- Streamlined back over the sealed lid of a swimming robot; the space beneath floods.
- Datum: front edge of the box on its centre line, at the lid's top. Sizes are across, aft, up.
- Box: 184 × 313. The hull line rises to 42 in the middle and 27 at the sides.
- M4 fixing threads: (±85.5, 31.5) and (±85.5, 281.5). Lid screw heads, 7.6 mm wide: ±85.5 at 6.5 to 306.5, every 50; and ±28.5 at both ends.
- Foam on the lid: 160 × 212 × 20 centred at 154 aft, then 112 × 198 × 8 at 161.
- Aerial: 6 mm diameter, 44 high, at (0, 280), under a dorsal fin.
- Stop switch, 25 high, at (−26, 280), worked by a 30 mm magnet laid above it.
- Four M4 marker studs: (0, 9), (−64, 126), (−10, 204), (70, 200).
- Four M4 studs underneath for 28 mm trim shims: (±50, 28), (±50, 276).
- Flooded shells adjoin at both ends. The head ahead lets its air out into this space by two 8 mm holes at (±42, 0), 13 up; the stern behind is open toward the cover.
- Pool water. Five needed yearly.

PA12 is close to water in density, so a flooded cover hardly changes the trim. Powder printing forms the curved back, the dorsal fin and all bosses in one piece without a tool. Printed on end, the crown hardly shows steps.

The back is 2.5 mm thick and the skirts 2 mm, since water stands on both sides. Three 2 mm ribs stiffen the crown. They stop 6 mm each side of the spine, so that air can run to an 8 mm vent at the top. A port 40 mm wide at the rear floods and drains the space.

The dorsal fin is solid but for an 8 mm bore round the aerial. A 31 mm seat, 1.2 mm deep, puts the magnet over the stop switch.

Bosses take M4 inserts for the markers and shims. The four fixing screws are recessed onto 3 mm feet, and 9 mm pockets clear the lid's screw heads.

CAD program (FreeCAD, mm):

```python
"""Back cover. The raised back with the upright fin: a flooded fairing over the lid.

x runs across, y aft and z up. The origin lies 82 ahead of the brief's datum and 23 below it.
"""

import math

import FreeCAD as App
import Part
from FreeCAD import Vector

MID = 65  # the plane of the fins above the belly: half the thickness
HULL_X = 92  # half the width of head, box, cover and caudal fin
CROWN = 15  # how far the back falls from the spine to the hull's side
TRAILING = 1.5  # half the thickness of a trailing edge
FOIL = [(0.005, 0.17), (0.02, 0.33), (0.05, 0.49), (0.1, 0.66), (0.18, 0.83), (0.28, 0.95), (0.4, 1), (0.55, 0.94), (0.7, 0.73), (0.85, 0.35), (1, 0)]
HULL_PLAN = [(0, 25, 560), (7, 22, 562), (17, 15, 567), (28, 6, 570), (39, -2, 571), (50, -5, 570), (61, -2, 566), (73, 10, 558), (83, 27, 546), (89, 41, 535), (HULL_X, 50, 528)]
DORSAL = [(44, 326, 388, 10), (56, 337, 384, 8.5), (68, 348, 381, 7), (78, 357, 379, 5), (84, 364, 378, 3), (87, 370, 376, 1.2)]
SEAM = 0.3  # between neighbouring shells
BOX_Y = (82, 395)  # the box's front and rear face
MARKERS = [(0, 91), (-64, 208), (-10, 286), (70, 282)]  # an uneven pattern, which the cameras tell apart from any side
POST_D = (12, 8)
PAD_H = 0.6
VENT_D = 8
HEAD_VENT = (42, 36)
COVER_PORT = (40, 45)
WALL = 5
RIM_Z = 20
LID_T, LID_EDGE, LID_PITCH = 3, 6.5, 50
COVER_T, SKIRT_T, COVER_FOOT_T, COVER_RIB_Z = 2.5, 2, 3, 52
AERIAL_Y = 362
STOP_X = -26
MAGNET_SEAT_D = 31
MAGNET_SEAT_DEPTH = 1.2
SHIM_Z = 40
SHIM_STUDS = [(s * 50, y) for y in (110, 358) for s in (-1, 1)]
CLEAR = {3: 3.4, 4: 4.5, 8: 8.2}  # clearance holes
INSERT_L, INSERT_DEPTH = 6, 8  # the stock heat-set inserts are slim ones, for a hole 1 over the thread
FAR = 1000
LID_Z = RIM_Z + LID_T
BOX_L, BOX_MID = BOX_Y[1] - BOX_Y[0], sum(BOX_Y) / 2
SIDE_HOLES = [(s * (HULL_X - LID_EDGE), BOX_Y[0] + LID_EDGE + k * LID_PITCH) for s in (-1, 1) for k in range(7)]
LID_HOLES = SIDE_HOLES + [(s * (HULL_X - LID_EDGE) / 3, y) for s in (-1, 1) for y in (BOX_Y[0] + LID_EDGE, BOX_Y[1] - LID_EDGE)]
COVER_HOLES = [(x, y + LID_PITCH / 2) for x, y in (SIDE_HOLES[k] for k in (0, 5, 7, 12))]  # between the lid's screws: the seal doesn't depend on them
COVER_SEAT_Z = LID_Z + COVER_FOOT_T
DOWN = Vector(0, 0, -1)
AFT = Vector(0, 1, 0)


def facing(point, out):
    """The place of a hole's mouth, a screw or an insert: a point and the direction out of the face."""
    return Vector(*point), out


def raised(places, by):
    return [(point + out * by, out) for point, out in places]


SHIM_SEATS = [facing((x, y, SHIM_Z), DOWN) for x, y in SHIM_STUDS]
HEAD_VENTS = [facing((s * HEAD_VENT[0], BOX_Y[0] + WALL, HEAD_VENT[1]), AFT) for s in (-1, 1)]  # through the cover's skirt and the head's bulkhead


def block(x, y, z):
    """A box between limits."""
    return Part.makeBox(x[1] - x[0], y[1] - y[0], z[1] - z[0], Vector(x[0], y[0], z[0]))


def about(middle, size):
    return middle - size / 2, middle + size / 2


def bore(places, d, depth):
    """Cylinders for round holes or bosses, that run in from each place."""
    return [Part.makeCylinder(d / 2, depth, point, out * -1) for point, out in places]


def insert_holes(places, thread):
    """For heat-set inserts: 1 over the thread, 2 deeper than the insert."""
    return bore(places, thread + 1, INSERT_DEPTH)


def faired(rows, count):
    """Rows at even steps on a smooth curve through the given ones."""
    steps = [math.dist(a, b) for a, b in zip(rows, rows[1:])]
    rates = [[(v - u) / h for u, v in zip(a, b)] for a, b, h in zip(rows, rows[1:], steps)]
    slopes = [rates[0], *([(p * k + q * h) / (h + k) for p, q in zip(a, b)] for a, b, h, k in zip(rates, rates[1:], steps, steps[1:])), rates[-1]]
    run, out = [0], []
    for h in steps:
        run.append(run[-1] + h)
    for i in range(count):
        s = run[-1] * i / (count - 1)
        k = min(sum(r <= s for r in run), len(steps)) - 1
        t, h = (s - run[k]) / steps[k], steps[k]
        out.append([(1 + 2 * t) * (1 - t) ** 2 * a + t * (1 - t) ** 2 * h * p + t * t * (3 - 2 * t) * b + t * t * (t - 1) * h * q for a, b, p, q in zip(rows[k], rows[k + 1], slopes[k], slopes[k + 1])])
    return out


def aerofoil(x, nose, tail, half, edge=TRAILING):
    """The section at x: one curve from the trailing edge round the nose and back."""
    upper = [(math.sqrt(u), nose + u * (tail - nose), half * h + edge * u ** 3) for u, h in FOIL]
    ring = [*upper[::-1], (0.0, nose, 0), *((-t, y, -z) for t, y, z in upper)]
    points = [Vector(x, y, z) for _, y, z in ring]
    curve = Part.BSplineCurve()
    curve.interpolate(Points=points, Parameters=[1 - t for t, _, _ in ring])
    return Part.Wire([curve.toShape(), Part.makeLine(points[-1], points[0])])


def hull_form():
    """The body between the fins."""
    plan = [(-x, nose, tail) for x, nose, tail in HULL_PLAN[:0:-1]] + HULL_PLAN
    sections = [aerofoil(x, nose, tail, MID - CROWN * (x / HULL_X) ** 2) for x, nose, tail in faired(plan, 41)]
    return Part.makeLoft(sections, True, False, False, 8)


hull = hull_form()
skin = max(hull.Faces, key=lambda f: f.Area)


def on_back(x, y):
    """A place just clear of the back, square to it."""
    inside = Part.makeLine(Vector(x, y, 0), Vector(x, y, FAR)).common(hull)
    point = max((v.Point for v in inside.Vertexes), key=lambda p: p.z)
    normal = skin.normalAt(*skin.Surface.parameter(point))
    if normal.z < 0:
        normal = normal * -1
    return facing(point + normal * PAD_H, normal)


def ellipse(z, nose, tail, half):
    middle = (nose + tail) / 2
    curve = Part.Ellipse(Vector(0, tail, z), Vector(-half, middle, z), Vector(0, middle, z))
    return Part.Wire([curve.toShape()])


marker_seats = [on_back(x, y) for x, y in MARKERS]
fin = Part.makeLoft([ellipse(*row) for row in faired(DORSAL, 14)], True, False, False, 8)
feet, magnet = [facing((x, y, LID_Z), DOWN) for x, y in COVER_HOLES], [on_back(STOP_X, AERIAL_Y)]

room = hull.translated(Vector(0, 0, -COVER_T)).common(block(about(0, 2 * (HULL_X - SEAM - SKIRT_T)), about(BOX_MID, BOX_L - 2 * (SEAM + SKIRT_T)), (RIM_Z, FAR)))
room = room.cut(bore(feet, 11, MID))
room = room.cut(bore(raised(marker_seats, 2), 11, INSERT_L + 6))
room = room.cut(bore(SHIM_SEATS, 11, MID))
room = room.cut(bore(magnet, MAGNET_SEAT_D + 4, PAD_H + MAGNET_SEAT_DEPTH + COVER_T))
for y in (BOX_MID - 60, BOX_MID, BOX_MID + 60):  # ribs, with a gap for the air along the spine
    for x in ((-FAR, -6), (6, FAR)):
        room = room.cut(block(x, about(y, SKIRT_T), (COVER_RIB_Z, FAR)))

cover = hull.common(block(about(0, 2 * (HULL_X - SEAM)), about(BOX_MID, BOX_L - 2 * SEAM), (LID_Z, FAR)))
cover = cover.fuse([fin] + bore(marker_seats, POST_D[0], 2)).removeSplitter()
cover = cover.cut(room)
cover = cover.cut(insert_holes(marker_seats + SHIM_SEATS, 4))
cover = cover.cut(bore(feet, CLEAR[4], MID))
cover = cover.cut(bore([facing((x, y, LID_Z), DOWN) for x, y in LID_HOLES], 9, 3.5))  # round the lid's screws
cover = cover.cut(bore([facing((x, y, COVER_SEAT_Z), DOWN) for x, y in COVER_HOLES], 8, MID))  # recessed screws
cover = cover.cut(bore([facing((0, AERIAL_Y, LID_Z), DOWN)], 8, 46))  # room for the aerial
cover = cover.cut(bore([facing((0, BOX_MID, LID_Z), DOWN)], VENT_D, MID))  # air vent at the crown
cover = cover.cut(bore(magnet, MAGNET_SEAT_D, PAD_H + MAGNET_SEAT_DEPTH))  # seat for the stop magnet
cover = cover.cut(bore(HEAD_VENTS, VENT_D, WALL))
cover = cover.cut(block(about(0, COVER_PORT[0]), about(BOX_Y[1], 2 * WALL), (LID_Z, COVER_PORT[1])))  # it floods and drains through the stern

result = cover.removeSplitter()
Part.show(result)
```
